The right foot of our small humanoid needs its sole. The robot weighs up to 2 kg and must balance on this foot alone, on flat, hard floors.

Measure from the point below the ankle's roll axis, in mm. The ankle bracket rests on the sole with a flat base that runs from 5.5 inboard to 24.5 outboard, and 22.5 ahead and behind. It has three M2 threads: 1 outboard, 15 ahead and 15 behind; and 19 outboard, on the axis line.

The robot's middle plane is 25.5 inboard of the datum, and the left foot stands beyond it, so keep at least 5 away from that plane. Nothing may stick out below the walking face. The full 20 N can rest on any edge. The robot often trips over its own feet. 500 a year.

Balance asks for a large flat face, and the middle plane limits it only on the inside. The sole is 66 x 89 mm: 18.5 mm inboard, which stays 7 mm off the plane, and 47.5 mm outboard; 57 mm to the toe and 32 mm to the heel.

A sheet of 1.5 mm aluminium 5052 is stiff enough once both long edges are bent up into rims. With 20 N on the toe, the flat beside the front window sees about 40 MPa even if the rims are not counted. The rims are 7 mm high, and the inner one rises to a rounded peak near the toe. Their bends also leave rounded lower edges, which catch less on the floor.

The three screws come from below. Their holes are countersunk at 90 degrees to 4.5 mm, 1.15 mm deep, so the heads lie flush and the foot stands on the sheet.

The part in CadQuery (millimetres):

```python
"""Right sole."""

from math import cos, radians, sin
import cadquery as cq

T = 1.5
BEND = 2 * T                 # a square bend, from the outer face to where the flat begins
M2_CLEAR = 2.2
COUNTERSINK_D = 4.5
SOLE_IN, SOLE_OUT, TOE, HEEL, RIM = -18.5, 47.5, -57, 32, 7
FOOT_SCREWS = [(1, -15), (1, 15), (19, 0)]           # on the ankle bracket's threads: x outboard, y to the heel


def bend_point(x, r, angle):
    """A point in the XZ section, on the bend of radius r about (x, BEND)."""
    return x + r * cos(radians(angle)), BEND + r * sin(radians(angle))


def make_left_sole():
    inner, outer = SOLE_IN + BEND, SOLE_OUT - BEND

    # the flat with its two bends
    sole = (
        cq.Workplane("XZ", origin=(0, HEEL, 0))
        .moveTo(inner, 0)
        .lineTo(outer, 0)
        .threePointArc(bend_point(outer, BEND, -45), (SOLE_OUT, BEND))
        .lineTo(SOLE_OUT - T, BEND)
        .threePointArc(bend_point(outer, T, -45), (outer, T))
        .lineTo(inner, T)
        .threePointArc(bend_point(inner, T, -135), (SOLE_IN + T, BEND))
        .lineTo(SOLE_IN, BEND)
        .threePointArc(bend_point(inner, BEND, -135), (inner, 0))
        .close()
        .extrude(HEEL - TOE)
    )

    window = (
        cq.Workplane("XY")
        .polyline([(-5, -28.5), (-5, -44), (35, -44), (17.5, -28.5)])
        .close()
        .extrude(T)
    )
    window = window.edges("|Z").edges(">Y").edges(">X").fillet(3)
    window = window.edges("|Z").edges("<X").fillet(1.5)
    window = window.edges("|Z").edges(">X").fillet(1)
    sole = sole.cut(window)

    # screws go in from below
    underside = cq.Workplane(cq.Plane((0, 0, 0), (1, 0, 0), (0, 0, -1)))
    sole = (
        sole.copyWorkplane(underside)
        .pushPoints(FOOT_SCREWS)
        .cskHole(M2_CLEAR, COUNTERSINK_D, 90)
    )

    outer_rim = (
        cq.Workplane("YZ", origin=(SOLE_OUT - T, 0, 0))
        .polyline([(TOE, BEND), (HEEL, BEND), (HEEL, RIM), (TOE, RIM)])
        .close()
        .extrude(T)
        .edges("|X and >Z")
        .fillet(2)
    )
    inner_rim = (
        cq.Workplane("YZ", origin=(SOLE_IN, 0, 0))
        .polyline([(TOE, BEND), (HEEL, BEND), (HEEL, RIM), (TOE + 13, 15), (TOE, RIM + 1)])
        .close()
        .extrude(T)
        .edges("|X and (not <Z) and (not >Z)")
        .fillet(2)
        .edges("|X and >Z")
        .fillet(6)
    )
    return sole.union(outer_rim).union(inner_rim)


result = make_left_sole().mirror("YZ")
```
